A robot joint is bolted to its arm by this ring, which also clamps the output bearing and holds the seal around the turning output. From the mounting face rearward: six M3 screws of the arm enter on a 45 mm circle; six M2.5 × 16 screws on the same circle, midway between them, run to threads that start at 12.8 mm, and their heads may not stand proud; a 32 mm shaft turns in the centre with a 32 × 38 × 3 mm lip seal; the bearing's outer ring, 41 mm across, has its front face at 5 mm, and the next housing begins at 6.15 and must not be touched. It carries 10.5 N m and a tilting moment of 5.6 N m indoors, within 60 mm across, 1,500 times a year.

The ring is turned from 6061-T6 bar, with bearing pilot and seal seat bored in one chucking, then milled, tapped and anodised.

It is 6 mm long, so it ends 0.15 mm short of the next housing and presses on the bearing alone. Six screws at 0.7 N m give 8.4 kN; at a friction of 0.12 and a radius of 19.8 mm that holds 20 N m against the 10.5 needed. More torque would bend the ring further across its gap.

Pockets 2.5 mm deep sink the M2.5 heads flush and leave 3.5 mm beneath them. They are 5.2 mm wide, open to the rim, and milled from the front. The M3 threads are blind: 4 mm of full thread in a hole drilled 5 mm deep, which leaves a floor of 1 mm, and 0.25 mm under the drill's point. If they ran right through, an arm's screw that enters 6.15 mm would meet the next housing and push the ring off the bearing. The arm's screws may enter no more than 4 mm; a longer one binds in its hole and leaves its head standing off the arm, where it shows. At a friction of 0.12 and a radius of 22.5 mm, the torque and the tilting moment ask about 730 N of each screw, and 4 mm of thread in 6061-T6 holds about 5 kN. A 1 mm lip with a 32.6 mm bore stops the seal at the front and clears the shaft by 0.3 mm.

CAD program (CadQuery, mm):

```python
"""Front ring. z = 0 is the mounting face, and z points to the rear.

Names that end in _S count from the output's face, 3.5 mm ahead of the mounting face.
"""

import math
import cadquery as cq

CASE_D = 52
RING_S = 3.5
RING_END_S = 9.5
BREAK = 0.2
LEAD = 0.3
PILOT_PLAY = 0.02
RING_SCREWS, MOUNT_HOLES = (45, 6, 0), (45, 6, 30)
CLEAR = {1.6: 1.8, 2: 2.2, 2.5: 2.7, 3: 3.2}
RING_SCREW = (2.5, 16)
ROLLER_BEARING, ROLLER_S = (30, 41, 5), 8.5  # bore, outside, width
CAP_GAP = 0.1
RING_BORE, RING_CHAMFER, MOUNT_THREAD = 32.6, 0.5, 3
MOUNT_THREAD_L, MOUNT_DRILL_D, MOUNT_DRILL_L = 4, 2.5, 5  # the drill's point goes 0.75 deeper
POCKET_W, POCKET_DEEP, POCKET_ROUND = 5.2, 2.5, 1.2
LIP_SEAL, RING_LIP = (32, 38, 3), 1  # shaft, seat, width
RING_L = RING_END_S - RING_S


def holes_at(pattern, outward=0):
    """A workplane with a point for each hole of an even hole circle (diameter, count, first angle)."""
    diameter, count, start = pattern
    return cq.Workplane("XY").polarArray(diameter / 2 + outward, start, 360, count)


def bore():
    """The ring's bore, with the seats of the lip seal and the roller bearing."""
    seal_r = LIP_SEAL[1] / 2
    roller_r = (ROLLER_BEARING[1] + PILOT_PLAY) / 2
    roller_z = ROLLER_S - RING_S
    return (
        cq.Workplane("XZ")
        .polyline([
            (0, 0), (RING_BORE / 2, 0), (RING_BORE / 2, RING_LIP),
            (seal_r, RING_LIP), (seal_r, roller_z - LEAD), (seal_r + LEAD, roller_z),
            (roller_r, roller_z), (roller_r, RING_L - BREAK), (roller_r + BREAK, RING_L),
            (0, RING_L)])
        .close()
        .revolve(360, (0, 0), (0, 1))
    )


# The front of the ring, with a pocket open to the rim for each screw head
pockets = holes_at(RING_SCREWS, POCKET_W).slot2D(3 * POCKET_W, POCKET_W).extrude(POCKET_DEEP)
front = (
    cq.Workplane("XY")
    .circle(CASE_D / 2)
    .extrude(POCKET_DEEP)
    .cut(pockets)
    .edges("|Z")
    .filter(lambda e: math.hypot(e.Center().x, e.Center().y) > CASE_D / 2 - 0.01)
    .fillet(POCKET_ROUND)
    .faces("<Z")
    .edges()
    .chamfer(RING_CHAMFER)
)

rear = (
    cq.Workplane("XY", origin=(0, 0, POCKET_DEEP))
    .circle(CASE_D / 2)
    .extrude(RING_L - POCKET_DEEP)
    .faces(">Z")
    .edges()
    .chamfer(CAP_GAP)
)

ring = front.union(rear).cut(bore())
ring = ring.cut(holes_at(RING_SCREWS).circle(CLEAR[RING_SCREW[0]] / 2).extrude(RING_L))

# blind, so that the arm's screws can't reach the next housing
ring = ring.cut(holes_at(MOUNT_HOLES).circle(MOUNT_THREAD / 2).extrude(MOUNT_THREAD_L))
ring = ring.cut(holes_at(MOUNT_HOLES).circle(MOUNT_DRILL_D / 2).extrude(MOUNT_DRILL_L))

result = ring
```
